Emergency stop buttons and the main switch of a robot trolley sit in its thin plastic body. People hit the buttons with the palm and turn the switch hard; the wall behind needs help.

- Wall: ABS, 3 mm, flat at each place, with a 22.3 mm hole.
- Device: a 22 mm threaded neck goes through the wall. Behind it comes a 30 mm collar or, at the switch, a 36 × 50 mm housing, which clamps everything together.
- Flat room on the inside, from the hole's centre: 23 mm to the side where the body's corner begins, 60 mm up, 45 mm down.
- The same part must serve all three places, left and right.
- Dry indoor use. Yearly quantity: 900.

The device already clamps through the wall, so a plain plate between wall and collar needs no fixing of its own. Steel does far more here than thicker plastic. Stiffness goes with modulus times thickness cubed, and 2 mm of steel against 3 mm of ABS is 210 × 8 to 2.2 × 27, about 28 times.

The nearby body corner limits the width to 44 mm, 22 mm each side of the hole. Height is freer, so the plate is 70 mm tall and bears on about eight times the area of the 30 mm collar. The switch's 36 × 50 mm housing also lies wholly on it.

The 22.3 mm hole is in the middle, so one part fits left, right and either way up. Corners are rounded to 6 mm, since a sharp steel corner would mark the ABS and start a crack. It is one laser cut from S235 sheet, zinc-plated.

The model, in build123d:

```python
"""Button plate. Clamped behind the shell's wall; it spreads a blow on a stop button, or the turn of the main switch."""

from build123d import *

BEAM_R = 6
BUTTON_HOLE = 22.3
BUTTON_PLATE = (44, 70, 2)


def rod(d, z0, z1, at=((0, 0),), mode=Mode.ADD):
    """Round bosses along z in the piece that is being built."""
    with Locations(*[(x, y, (z0 + z1) / 2) for x, y in at]):
        Cylinder(d / 2, abs(z1 - z0), mode=mode)


def bore(d, z0, z1, at=((0, 0),)):
    rod(d, z0, z1, at, Mode.SUBTRACT)


with BuildPart() as piece:
    with BuildSketch():
        RectangleRounded(*BUTTON_PLATE[:2], BEAM_R)
    extrude(amount=BUTTON_PLATE[2])
    bore(BUTTON_HOLE, 0, BUTTON_PLATE[2])

result = piece.part
```
